Design the clockwise propeller, seen from above, for a 7-inch quadcopter: 6,000 a year, plus whatever the rental depots break. It may sweep a circle of 178 mm.

It sits on a flat motor face of 12 mm diameter. Round that face the motor's bell, 34 across, slopes away under the blades: it lies 1.5 below the face at the face's edge, and 3.4 below near its own rim. An M5 shaft stands 14.1 mm above that face, and a flanged lock nut, 7 high and 11.8 across, clamps the hub. There is no key, so friction under the nut carries the torque, 0.38 N m at most. Thrust is 7.5 N in a loaded hover and 25.5 N at the peak. Unloaded, the motor can reach 28,900 rpm at 22.2 V, and 32,800 at the 25.2 V of a freshly charged pack. Blades will hit grass and gravel, so they should bend before they shatter. Balance matters, because the camera sees every shake.

Blades that must bend before they shatter suggest polycarbonate, and the numbers suit moulding. Three blades spread the thrust round a 14 mm hub. The hub is 6.5 high, which leaves 7.6 of shaft for the 7 mm nut. Its bore is 5.1.

The blade angle falls from 31 degrees near the root to 9 at the tip. At radius 61 it is 13 degrees, a pitch of about 89 mm. The centres of the sections lie close to one straight line, so spinning pulls on the root and hardly bends it. The root is 4 thick and blended into the hub by 0.5. I estimate 32 MPa there at 28,900 rpm, and 41 at the 32,800 of a freshly charged pack, against a yield of about 60, still to be tested.

Outboard the blade is 1.4 thick, with a trailing edge of about 0.7. The melt has to run some 82 mm from the hub, nearly 60 times that thickness, so I don't go thinner, and accept some drag. Three small cores between the blades thin the hub, so that it sinks less.

The model, in CadQuery:

```python
"""Propeller CW."""

from math import cos, hypot, radians, sin, tan
import cadquery as cq

HUB_D, HUB_H, HUB_BORE, HUB_DRAFT, BLADES = 14, 6.5, 5.1, 1, 3
HUB_CORE_D, HUB_CORE_DEPTH = 1.8, 4.5  # one between each two blades
CAMBER, ROOT_BLEND = 0.04, 0.5
BLADE_T, BLADE_LAND = 1.4, 0.7
FOIL = [(0, 0), (0.08, 0.5), (0.2, 0.8), (0.45, 0.97), (0.7, 1), (0.9, 0.92), (0.975, 0.6), (1, 0)]  # share of the chord from the trailing edge, and of the thickness
BLADE_ROWS = [  # radius, chord, angle, thickness, sweep, height of mid-chord
    (3.5, 9, 18, 4, -0.4, 2.5), (7.5, 9.6, 21, 4, -0.5, 2.5), (11.5, 11, 28, 3.3, -0.7, 2.3), (17, 14.5, 31, 2.4, -0.9, 2.1),
    (26, 17.6, 27, 1.9, -1.1, 2), (37, 17.4, 21, 1.6, -1, 2.1), (49, 15.6, 16, 1.5, -0.8, 2.3), (61, 13.4, 13, BLADE_T, -0.6, 2.4),
    (72, 11.2, 11, BLADE_T, -0.4, 2.5), (81, 9.2, 10, BLADE_T, -0.2, 2.6), (86.5, 7.6, 9.5, BLADE_T, -0.1, 2.6), (89, 4, 9, BLADE_T, -0.6, 2.6)]


def blade_line(row, face):
    """Points across the blade from trailing to leading edge: face 1 is its back, -1 its underside, 0 the camber line."""
    radius, chord, angle, thick, sweep, height = row
    a, points = radians(angle), []
    for t, full in FOIL:
        land = BLADE_LAND * (t < 0.5)
        depth = (land + (thick - land) * full) / cos(a)
        along = (t - 0.5) * chord
        points.append(cq.Vector(radius, sweep + along * cos(a), height + along * sin(a) + 4 * CAMBER * chord * t * (1 - t) + face * depth / 2))
    return points


def blade_section(row):
    back, under = blade_line(row, 1), blade_line(row, -1)
    foil = cq.Edge.makeSpline([*back, *reversed(under[:-1])])
    land = cq.Edge.makeTangentArc(under[0], foil.tangentAt(1), back[0])
    return cq.Wire.assembleEdges([foil, land])


def make_propeller_ccw():
    rim = HUB_D / 2 - HUB_H / 2 * tan(radians(HUB_DRAFT))
    blade = cq.Solid.makeLoft([blade_section(row) for row in BLADE_ROWS])
    blades = cq.Workplane("XY").polarArray(0, 0, 360, BLADES).eachpoint(lambda loc: blade.moved(loc))
    core = cq.Solid.makeCone(HUB_CORE_D / 2, HUB_CORE_D / 2 - 0.1, HUB_CORE_DEPTH)
    cores = (
        cq.Workplane("XY")
        .polarArray((HUB_D + HUB_BORE) / 4, 180 / BLADES, 360, BLADES)
        .eachpoint(lambda loc: core.moved(loc))
    )

    def at_root(edge):
        middle = edge.positionAt(0.5)
        return edge.geomType() == "BSPLINE" and abs(hypot(middle.x, middle.y) - HUB_D / 2) < 0.1

    return (
        cq.Workplane("XZ")
        .moveTo(rim, 0)
        .lineTo(HUB_BORE / 2 + 0.06, 0)
        .lineTo(HUB_BORE / 2, HUB_H)
        .lineTo(rim, HUB_H)
        .threePointArc((HUB_D / 2, HUB_H / 2), (rim, 0))
        .close()
        .revolve(360, (0, 0, 0), (0, 1, 0))
        .rotate((0, 0, 0), (0, 0, 1), 180 / BLADES)
        .union(blades)
        .edges()
        .filter(at_root)
        .fillet(ROOT_BLEND)
        .cut(cores)
    )


result = make_propeller_ccw().mirror("XZ")
```
